In a coil's far header the water changes from one chamber to the other before it flows back. It does so at the header's ends, inside the part that closes each end.

- Header: 50 x 92 mm outside, aluminium 6063, furnace brazed. Two chambers, each 40 mm wide and 38 mm long, lie either side of a 6 mm divider that ends flush with the header.
- Flow through each end: 20 l/min, at no more than 1.5 m/s.
- Pressure up to 8 bar.
- The part also holds the coil in its casing: an M6 x 12 screw through a 2 mm wall enters the middle of one long side.
- Room: 50 mm wide, 110 mm long, 20 mm high.
- Three per coil, 3,000 a year.

The water needs a way over the divider's end, so I mill a pocket into the face that lies on the header. The part is a sawn 6063 block, 50 x 104 x 16 mm, brazed on.

The pocket is 24 mm wide and 10 mm deep. Over the divider that is 240 mm², and 20 l/min passes at 1.4 m/s. Its 70 mm length opens well into both chambers yet stays inside their outer walls, so the brazed land round the rim is whole. Corners of 7 mm radius suit an ordinary end mill.

The screw's hole is drilled 14 mm deep from one long side and would break into a centred pocket by 1 mm. I shift the pocket 5 mm away, which leaves 4 mm of metal between the water and the hole. The remaining 6 mm lid spans 24 mm and sees about 0.8 × 24² / (2 × 6²) = 6 MPa at 8 bar.

The model, in FreeCAD:

```python
"""Turning cap."""

import FreeCAD as App
import Part
from FreeCAD import Vector

CAP = (50, 104, 16)
SOCKET_DEEP = 10
CROSSWAY = (24, 70, 7)
CROSSWAY_AT = (5, 0)
CAP_TAP = 12


def header_cap():
    """Lies on a header at z = 0; its side is tapped for the casing's screw."""
    body = Part.makeBox(*CAP, Vector(-CAP[0] / 2, -CAP[1] / 2, 0))
    side = Vector(-CAP[0] / 2, 0, CAP[2] / 2)
    for d, depth in ((6, CAP_TAP), (5, CAP_TAP + 2)):
        body = body.cut(Part.makeCylinder(d / 2, depth, side, Vector(1, 0, 0)))
    length, width, radius = CROSSWAY
    x, y = CROSSWAY_AT
    pocket = Part.makeBox(
        length, width, SOCKET_DEEP, Vector(x - length / 2, y - width / 2, 0)
    )
    upright = [e for e in pocket.Edges if e.BoundBox.ZLength > SOCKET_DEEP / 2]
    pocket = pocket.makeFillet(radius, upright)
    return body.cut(pocket)


cap = header_cap()

result = cap
Part.show(result)
```
